Outer ring sheet for a split motor core. It closes the magnetic path round a star of twelve teeth and hands the motor's torque, 4.5 Nm at peak, to an aluminium housing.

From the axis: the teeth are 4.4 wide, 30° apart, and end at radius 25.0, with their corners rounded to 0.3. Coils and their paper fill the slots out to 24.4. The ring goes over teeth and coils along the axis and must grip the tooth ends. The housing's bore is 54.92, with one groove 3.2 wide reaching radius 28.7, in line with a tooth. The ring is shrunk in there with about 0.08 on the diameter, but the aluminium loosens as it warms. Stack: 136 sheets in 47.6 mm; 2.72 million sheets a year.

The ring carries alternating flux, so it is stamped from 0.35 mm M270-35A. A compound die cuts notches, rim and nose in one stroke, which keeps them true to each other.

The outside is 55.0, for 0.08 of grip in the housing. As that grip fades with heat, a nose 3 wide and 1 high stands in the groove with 0.1 of play on each side. At peak it takes 4.5 Nm / 27.5 mm = 164 N, shared by the whole stack.

Inside, twelve flats at 24.4 leave the coils their room. Notches 4.42 wide slip over the teeth with 0.02 to spare, and their floors at 24.985 press on the tooth ends by 0.015. The ring is thinnest at the corners between the flats, 2.24. A tooth's flux splits two ways in the ring, and half a tooth is 2.2 wide.

The model, in CadQuery:

```python
"""Yoke lamination. Its nose and the first notch lie along +X."""

import math

import cadquery as cq

NOSE_W = 3
NOSE_H = 1
SHEET_T = 0.35
STATOR_D = 55
SLOTS = 12
SLOT_PITCH = 360 / SLOTS
TOOTH_W = 4.4
SLOT_FLOOR = 24.4
TOOTH_END = 25
NOTCH_GRIP, NOTCH_PLAY, NOTCH_R = 0.015, 0.02, 0.2  # of the teeth in the yoke

nose = (
    cq.Workplane("XY")
    .box(2 * NOSE_H, NOSE_W, SHEET_T, centered=(True, True, False))
    .edges("|Z")
    .fillet(0.4)
    .translate((STATOR_D / 2, 0, 0))
)

bore = (
    cq.Workplane("XY")
    .polygon(SLOTS, 2 * SLOT_FLOOR / math.cos(math.radians(SLOT_PITCH / 2)))
    .extrude(SHEET_T)
    .rotate((0, 0, 0), (0, 0, 1), SLOT_PITCH / 2)
)

notch = (
    cq.Workplane("XY")
    .box(TOOTH_W / 2, TOOTH_W + NOTCH_PLAY, SHEET_T, centered=(False, True, False))
    .edges("|Z")
    .fillet(NOTCH_R)
    .translate((TOOTH_END - NOTCH_GRIP - TOOTH_W / 2, 0, 0))
)

lamination = cq.Workplane("XY").circle(STATOR_D / 2).extrude(SHEET_T).union(nose).cut(bore)
for i in range(SLOTS):
    lamination = lamination.cut(notch.rotate((0, 0, 0), (0, 0, 1), i * SLOT_PITCH))

result = lamination
```
